- Turns the tool flange of a welding robot, and also clamps the flange's bearing.
- Mating pinion: 14 teeth, module 1, 20°, profile shift +0.3, its axis 43 mm from the gear's. Reduction about 5.1:1.
- Datum: upper face of the bearing's inner ring, which has a 60 mm bore. Heights upward in mm.
- The flange has a 41.96 mm spigot for the gear, and eight M4 threads on a 52 mm circle. Its shoulder ends 0.1 below the datum.
- The pinion's teeth begin at height 7.
- Room: 84 mm across and 20 high. A seal lies above that, round the spigot.
- Torque: 10 N·m rated, 20 N·m peak, reversing. Play shows at the weld.
- Grease-filled housing; 400 gears a year.

A centre distance of 43 mm at module 1 means 86 teeth in all, so this gear has 72, with a shift of −0.3 to match the pinion. The peak force is 20 / 0.036 = 556 N. On a 10 mm face, with a form factor of about 2.5, that is 556 / 10 × 2.5 = 139 MPa at the tooth root, modest for 42CrMo4. Wear matters more, because it brings play, so the teeth are induction-hardened.

- The 42 mm bore is ground and centres the gear on the spigot.
- Below the teeth a hub, 66 mm across and 8 mm high, stands on the bearing's inner ring. The flange's shoulder lies 0.1 mm lower, so the screws clamp the ring and not the flange.
- The hub is smaller than the tooth root of 68.9 mm, so the hob runs out freely. A 0.8 mm fillet joins it to the toothed disc.
- Eight M4 heads sink 5 mm into the top and stay clear of the seal.

The blank is turned from hollow bar, drilled, then hobbed. The total height is 18 mm.

The part in FreeCAD (millimetres):

```python
"""J6 gear."""

import math
import FreeCAD as App
import Part
from FreeCAD import Vector

EX = Vector(1, 0, 0)
EZ = Vector(0, 0, 1)


def ring(pcd, count, z):
    angles = [math.tau * k / count for k in range(count)]
    return [Vector(pcd / 2 * math.cos(a), pcd / 2 * math.sin(a), z) for a in angles]


LEAD = 0.5  # lead-in chamfer
CLEAR = {3: 3.4, 4: 4.5, 5: 5.5, 6: 6.6, 8: 9, 10: 11}
MODULE = 1
WHEEL_TEETH = 72
SHIFT = 0.3
BACKLASH = 0.01
J6_BEARING, J6_BEARING_Z = (60, 90, 13), -88
WHEEL_TOP = -57
WHEEL_W = 10
TOP_SEAL = (42, 52, 4)
WHEEL_Z = J6_BEARING_Z + J6_BEARING[2]
WHEEL_H, WHEEL_BORE, WHEEL_ROOT_R = WHEEL_TOP - WHEEL_Z, TOP_SEAL[0], 0.8


def involute(teeth, shift, z):
    """The section of a spur gear of 20 degrees; a tooth lies on +x."""
    pitch = MODULE * teeth / 2
    base, tip, root = pitch * math.cos(math.radians(20)), pitch + MODULE * (1 + shift), pitch - MODULE * (1.25 - shift)

    def unrolled(r):
        a = math.acos(base / r)
        return math.tan(a) - a

    def half(r):
        thickness = MODULE * (math.pi / 2 + 2 * shift * math.tan(math.radians(20))) - BACKLASH
        return thickness / (2 * pitch) + unrolled(pitch) - unrolled(r)

    def at(r, a):
        return Vector(r * math.cos(a), r * math.sin(a), z)

    step, edges = math.tau / teeth, []
    radii = [root + (tip - root) * share for share in (0, 0.45, 1)]
    for k in range(teeth):
        a = k * step
        rise = [at(r, a - half(r)) for r in radii]
        fall = [at(r, a + half(r)) for r in reversed(radii)]
        edges += [
            Part.Arc(*rise).toShape(),
            Part.LineSegment(rise[2], fall[0]).toShape(),
            Part.Arc(*fall).toShape(),
            Part.LineSegment(fall[2], at(root, a + step - half(root))).toShape(),
        ]
    return Part.Face(Part.Wire(edges))


hub, shoulder = 33, WHEEL_H - WHEEL_W
teeth = involute(WHEEL_TEETH, -SHIFT, shoulder).extrude(EZ * WHEEL_W)

# Hub, with a fillet under the teeth
foot = Vector(hub, 0, shoulder - WHEEL_ROOT_R)
bend = Vector(hub + WHEEL_ROOT_R * (1 - math.sqrt(0.5)), 0, shoulder - WHEEL_ROOT_R * (1 - math.sqrt(0.5)))
head = Vector(hub + WHEEL_ROOT_R, 0, shoulder)
below = Part.makePolygon([Vector(0, 0, 0), EX * hub, foot])
above = Part.makePolygon([
    head,
    Vector(hub + 1, 0, shoulder),
    Vector(hub + 1, 0, shoulder + 1),
    Vector(0, 0, shoulder + 1),
    Vector(0, 0, 0),
])
profile = Part.Wire(below.Edges + [Part.Arc(foot, bend, head).toShape()] + above.Edges)
gear = teeth.fuse(Part.Face(profile).revolve(Vector(0, 0, 0), EZ, 360)).removeSplitter()

# Bore with its lead-in, and counterbored screw holes
cuts = [
    Part.makeCylinder(WHEEL_BORE / 2, WHEEL_H),
    Part.makeCone(WHEEL_BORE / 2 + LEAD, WHEEL_BORE / 2, LEAD),
]
cuts += [Part.makeCylinder(CLEAR[4] / 2, WHEEL_H, p) for p in ring(52, 8, 0)]
cuts += [Part.makeCylinder(7.5 / 2, 5, p) for p in ring(52, 8, WHEEL_H - 5)]

result = gear.cut(cuts).removeSplitter()
Part.show(result)
```
